Two of these, one turned half round the fore-and-aft line, meet at the middle plane of a toy tank's hull and hold both track motors. From that plane and the output axis, each locates a motor (20.1 mm round, 15.1 mm over flats, 25 mm long, 6.1 mm nose boss, 10 mm rear boss 2 mm high) with its nose face at 14.5 mm and its axis 25.4 mm ahead and 7.7 mm up. It also locates 2 mm gear pins 20.6 and 10.55 mm ahead and a 3.8 mm output journal, with centres held within 0.05 mm, and carries a gear cover outboard, held by 2.2 mm tapping screws 10 mm ahead and 13.8 mm up, and 40 mm ahead and 4.5 mm down. The gear on the far pin and the output gear's hub start 16.8 mm from the plane, the gear on the near pin 19.9 mm. Hull posts with screws meet it 7.8 and 47.5 mm ahead, 5 mm off the plane, 0.9 mm below the axis. At stall the last gears push with 15 N and the motors get hot; the hull is dry; 200,000 a year.

The centres matter most, so one 1.5 mm plate carries the motor's nose, both pins and the output bearing, all formed in the same mould. I choose PA6: it stands a hot motor better than ABS and makes a fair bearing for the journal, which gets 0.2 mm of play. It also takes up water from ordinary air and grows by about 0.6%, which is 0.06 mm on the 10.55 mm centre and more than the 0.05 mm allowed. The mould must therefore be cut so that the centres are right after that growth, and they must be measured in that state.

Behind the plate is one pocket, 20.7 x 31.1 mm, for both cans. Flat sides stop them turning. The nose boss centres this half's motor, and a ring in the plate ends 0.05 mm from the other motor's rear boss. Closing the halves therefore traps both motors without a screw in either.

As the mate is the same piece turned over, every joint needs its partner mirrored across the axis: a peg opposite a hole, and a screw's clearance hole opposite its pilot.

A web at axis height rests on the hull's posts, with open notches for the screws. A gap in the pocket's corner lets the motor leads out.

The model, in CadQuery:

```python
"""Gearbox half. Carries one motor's nose and its train, and backs the other motor.

The origin is where the output axis meets the hull's middle plane; x runs rearward (ahead is -x), y up and z outboard.
"""

import math
import cadquery as cq

THIN = 1.6
DRAFT = 1
FINE_DRAFT = 0.6  # on the pocket, long bosses and webs, and in the pilots and the screw head's well
PILOT, CLEAR, HEAD_ROOM, BOSS_D = 1.75, 2.6, 4.8, 4.4
RUN = 0.2
END_PLAY = 0.25
SLIP = 0.1
MODULE = 0.5
CENTRE_PLAY = 0.05
STAGES = [(10, 26), (10, 30), (12, 30)]  # pinion and wheel: 19.5 to 1
CENTRES = [MODULE * (a + b) / 2 + CENTRE_PLAY for a, b in STAGES]
MOTOR_D = 20.1
MOTOR_FLATS = 15.1
MOTOR_L = 25
MOTOR_BOSS_D = 6.1
MOTOR_BACK_D, MOTOR_BACK_H, MOTOR_RISE = 10, 2, 7.7
SECOND = (-CENTRES[2], 0)
FIRST = (SECOND[0] - CENTRES[1], 0)
MOTOR = (FIRST[0] - math.sqrt(CENTRES[0] ** 2 - MOTOR_RISE ** 2), MOTOR_RISE)
PLATE_Z = 14.5
PLATE_T = 1.5
GEAR_Z = [(16.8, 19.3), (19.9, 22.7), (23.3, 26.5)]  # faces of the three wheels
GEAR_PIN_D = 2
GEAR_PIN_Z = 14.7
INNER_JOURNAL_D = 3.8
CASE_SCREW, COVER_SCREWS, MOUNTS, WEB_T = (-40, 4.5), [(-10, 13.8), (-40, -4.5)], [(-7.8, 5), (-47.5, 5)], 1.8
CASE_PEG, CASE_PEG_D, CASE_PEG_L = (-13, 9), 1.8, 2.5  # each half's peg enters the other's hole


def grown(outline, by):
    """An anticlockwise outline of wheels, moved outward."""
    return [(x, y, r + by) for x, y, r in outline]


def wraps(wheels):
    """For a band round these wheels: the angles at which it meets and leaves each."""
    leave = [
        math.atan2(b[1] - a[1], b[0] - a[0]) - math.acos((a[2] - b[2]) / math.dist(a[:2], b[:2]))
        for a, b in zip(wheels, wheels[1:] + wheels[:1])
    ]
    return [(m, m + (n - m) % math.tau) for m, n in zip(leave[-1:] + leave, leave)]


def loop(outline, z=0, plane="XY"):
    """The closed band round an outline of wheels."""
    band = cq.Workplane(plane, origin=(0, 0, z))
    for i, ((x, y, r), (m, n)) in enumerate(zip(outline, wraps(outline))):
        start, middle, end = [(x + r * math.cos(t), y + r * math.sin(t)) for t in (m, (m + n) / 2, n)]
        band = band.lineTo(*start) if i else band.moveTo(*start)
        band = band.threePointArc(middle, end)
    return band.close()


def prism(outline, z0, z1, draft=DRAFT):
    """A drafted extrusion: true at z0, narrowing toward z1."""
    end = grown(outline, -abs(z1 - z0) * math.tan(math.radians(draft)))
    return cq.Solid.makeLoft([loop(outline, z0).val(), loop(end, z1).val()], True)


def block(x0, y0, x1, y1, z0, z1, draft=DRAFT):
    """A drafted block with sharp corners: true at z0, narrowing toward z1."""
    d = abs(z1 - z0) * math.tan(math.radians(draft))
    low = [(x0, y0, z0), (x1, y0, z0), (x1, y1, z0), (x0, y1, z0)]
    high = [(x0 + d, y0 + d, z1), (x1 - d, y0 + d, z1), (x1 - d, y1 - d, z1), (x0 + d, y1 - d, z1)]
    sides = [[low[i - 1], low[i], high[i], high[i - 1]] for i in range(4)]
    faces = [cq.Face.makeFromWires(cq.Wire.makePolygon(panel, close=True)) for panel in [low, high, *sides]]
    return cq.Solid.makeSolid(cq.Shell.makeShell(faces))


def peg(at, d, z0, z1, draft=DRAFT):
    """A drafted boss or a core pin: d at z0, narrowing toward z1."""
    base, along, length = cq.Vector(*at, z0), cq.Vector(0, 0, math.copysign(1, z1 - z0)), abs(z1 - z0)
    if not draft:
        return cq.Solid.makeCylinder(d / 2, length, base, along)
    return cq.Solid.makeCone(d / 2, d / 2 - length * math.tan(math.radians(draft)), length, base, along)


def hole(at, d, z0, z1):
    return peg(at, d, z0, z1, 0)


def pilot(at, mouth, floor):
    """The hole for a tapping screw: PILOT across where the thread bites."""
    return peg(at, PILOT + 0.06, mouth, floor, FINE_DRAFT)


def motor_pocket():
    r = 4
    x, y = MOTOR_D / 2 + 0.3 - r, MOTOR_RISE + MOTOR_FLATS / 2 + 0.3 - r
    return [(MOTOR[0] - x, -y, r), (MOTOR[0] + x, -y, r), (MOTOR[0] + x, y, r), (MOTOR[0] - x, y, r)]


def add(body, *tools):
    for tool in tools:
        body = body.union(tool)
    return body


def remove(body, *tools):
    for tool in tools:
        body = body.cut(tool)
    return body


top, other, front = PLATE_Z + PLATE_T, (MOTOR[0], -MOTOR_RISE), MOUNTS[1][0] - 3.3
socket = (CASE_PEG[0], -CASE_PEG[1])

plate = [
    (0, 0, 10.2),
    (*COVER_SCREWS[0], 3.6),
    (MOTOR[0] + 6.5, 11.7, 5.8),
    (MOTOR[0] - 6.5, 11.7, 5.8),
    (front + 2.4, 0, 2.6),
    (MOTOR[0] - 6.5, -11.7, 5.8),
    (MOTOR[0] + 6.5, -11.7, 5.8),
]
half = loop(plate, PLATE_Z).extrude(PLATE_T)
half = add(
    half,
    prism(grown(motor_pocket(), PLATE_T + 0.05), PLATE_Z, 0, FINE_DRAFT),
    peg(CASE_SCREW, HEAD_ROOM + 2.8, PLATE_Z, 0, FINE_DRAFT),
    prism(
        [(*COVER_SCREWS[1], BOSS_D / 2 + 0.2), (COVER_SCREWS[1][0] + 3, COVER_SCREWS[1][1], BOSS_D / 2 + 0.2)],
        PLATE_Z, 0, FINE_DRAFT,
    ),
    peg(COVER_SCREWS[0], BOSS_D, PLATE_Z, PLATE_Z - 4),
)
for x0, x1 in ((MOTOR[0] + 11, MOUNTS[0][0] + 4), (front + 0.3, MOTOR[0] - 11)):
    half = half.union(block(x0, -WEB_T / 2 - 0.1, x1, WEB_T / 2 + 0.1, PLATE_Z, 0.3, FINE_DRAFT))
half = add(
    half,
    *(peg(at, CASE_PEG_D + 2.4, PLATE_Z, 0, FINE_DRAFT) for at in (CASE_PEG, socket)),
    hole(CASE_PEG, CASE_PEG_D, 0, -CASE_PEG_L),
)
half = half.faces("<Z").edges().chamfer(0.4)
half = remove(
    half,
    prism(motor_pocket(), 0, PLATE_Z, FINE_DRAFT),
    hole(socket, CASE_PEG_D + SLIP, 0, CASE_PEG_L + 1),
    peg(socket, CASE_PEG_D + 0.2, top, 5),
    peg(CASE_PEG, CASE_PEG_D + 0.2, top, 5),
    block(MOTOR[0] - 13, -13, MOTOR[0] - 8, -7.2, PLATE_Z, -1, -DRAFT),  # way out for the motor's leads
)
half = half.union(peg(other, MOTOR_BACK_D - 1.4, PLATE_Z, MOTOR_L + MOTOR_BACK_H - PLATE_Z + 0.05))
half = half.cut(peg(other, MOTOR_BACK_D - 3.8, PLATE_Z, 9, -DRAFT))
half = add(
    half,
    peg(SECOND, 4.4, PLATE_Z, PLATE_Z - 1.2),
    peg((0, 0), 7, top, GEAR_Z[0][0] - END_PLAY),
    peg(FIRST, 4.4, top, GEAR_Z[0][0] - END_PLAY),
    peg(SECOND, 4.4, top, GEAR_Z[1][0] - END_PLAY),
)
half = remove(
    half,
    hole((0, 0), INNER_JOURNAL_D + RUN, PLATE_Z, 25),
    hole(MOTOR, MOTOR_BOSS_D + 0.1, PLATE_Z, 25),
    hole(FIRST, GEAR_PIN_D, PLATE_Z, 25),
    hole(SECOND, GEAR_PIN_D, GEAR_PIN_Z, 25),
    hole(CASE_SCREW, CLEAR, 0, 3),
    peg(CASE_SCREW, HEAD_ROOM, THIN, top, -FINE_DRAFT),
    pilot(COVER_SCREWS[1], 0, top / 2),
    *(pilot(at, top, top / 2) for at in COVER_SCREWS),
)
for x, z in MOUNTS:  # notches for the mounting screws
    notch = loop([(x, -2, CLEAR / 2 + 0.15), (x, z, CLEAR / 2 - 0.05)], plane="XZ")
    half = half.cut(notch.extrude(WEB_T, both=True))

result = half
```
